Cover one side of a robot's shoulder and elbow joints, so that each looks like a ball. It is one part for four places: 160 a year.

Set zero at the ball's centre, z outward along the hinge, x toward the yoke that holds the joint. The limb's own middle band is a sphere of radius 44 that ends at z 24 and turns under the cover. The yoke's leg is 28 wide, lies between z 25 and 28, and runs from the hinge toward +x to its web at x 51. On the leg's outer face, four M3 button heads of 5.7 sit on a 19 circle round the hinge, and an M3 thread is free in the centre.

The cover stays with the yoke, must not turn on it, and should also hide the yoke's leg up to x 38, where the next shell begins. When the limb folds, it needs the +y side free up to x 33, from the middle plane out to z 24.5. Fingers may touch it.

A thin dome with a collar growing out of its side would need an awkward mould, so it is printed in PA12 powder and painted.

The dome continues the ball at radius 44 with a 2.5 mm wall and starts at z 24.5, half a millimetre from the moving band. One M3 x 20 screw in the centre thread holds it, its head sunk. The boss under that screw is a cone, only 7.6 across where it meets the yoke, so it stands between the four button heads.

A slot 28.6 wide fits over the yoke's leg, and that keeps the cover from turning.

Toward the web the dome runs into half a collar of 76 diameter, which hides the yoke's leg and ends at x 37.5, half a millimetre short of the next shell. Its inner edge clears the ball by 0.6 and is cut off to a 1 mm land, because it would otherwise taper to a feather. On the +y side the collar is cut away up to x 33 for the folding limb.

CAD program (CadQuery, mm):

```python
"""Right cheek."""

import math
import cadquery as cq

WALL = 2.5
GLUE = 0.15
PLAY = 0.3
LAND = 1  # left on a printed edge that would run out to a feather
SERVO_H = 42
HORN_T = 4
YOKE_T = 3
YOKE_W = 28
YOKE_GAP = SERVO_H + 2 * HORN_T
SKIRT_D, SKIRT_H = 76, 37.5  # the collar that two cheeks make round a yoke
BALL_R = 44
BALL_BAND = 48
CLEAR = 3.4


def slab(x=(-600, 600), y=(-600, 600), z=(-600, 1600)):
    """A block between the given faces; those left out lie far away."""
    block = cq.Workplane("XY").box(x[1] - x[0], y[1] - y[0], z[1] - z[0], centered=False)
    return block.translate((x[0], y[0], z[0]))


def make_left_cheek():
    base, leg_face, room = BALL_BAND / 2 + 0.5, YOKE_GAP / 2 + YOKE_T, BALL_R + 0.6
    land = math.sqrt(room ** 2 - (SKIRT_D / 2 - LAND) ** 2)  # where the skirt ends toward the ball
    skirt = (
        cq.Workplane("YZ")
        .circle(SKIRT_D / 2)
        .circle(SKIRT_D / 2 - WALL)
        .extrude(SKIRT_H)
        .cut(slab(z=(-50, GLUE)))
        .cut(cq.Workplane("XY").sphere(room).intersect(slab(z=(-50, base + 1))))
        .cut(slab(x=(0, land), z=(-50, base + 1)))
    )
    ball = cq.Workplane("XY").sphere(BALL_R).intersect(slab(z=(base, 50)))
    boss = cq.Solid.makeCone(3.8, 7, BALL_R - leg_face - 1.5, cq.Vector(0, 0, leg_face))
    return (
        skirt.union(ball)
        .cut(cq.Workplane("XY").sphere(BALL_R - WALL))
        .union(cq.Workplane(obj=boss))
        .cut(cq.Workplane("XY").circle(CLEAR / 2).extrude(100))
        .cut(cq.Workplane("XY").workplane(offset=BALL_R - 4).circle(6.2 / 2).extrude(10))
        .cut(slab((10, 50), (-YOKE_W / 2 - PLAY, YOKE_W / 2 + PLAY), (base - 1, leg_face + PLAY)))  # clocks it on the yoke
        .cut(slab((0, SKIRT_H - 4.5), (-60, 0), (-1, base)))  # room for the limb as it folds
    )


result = make_left_cheek().mirror("XZ")
```
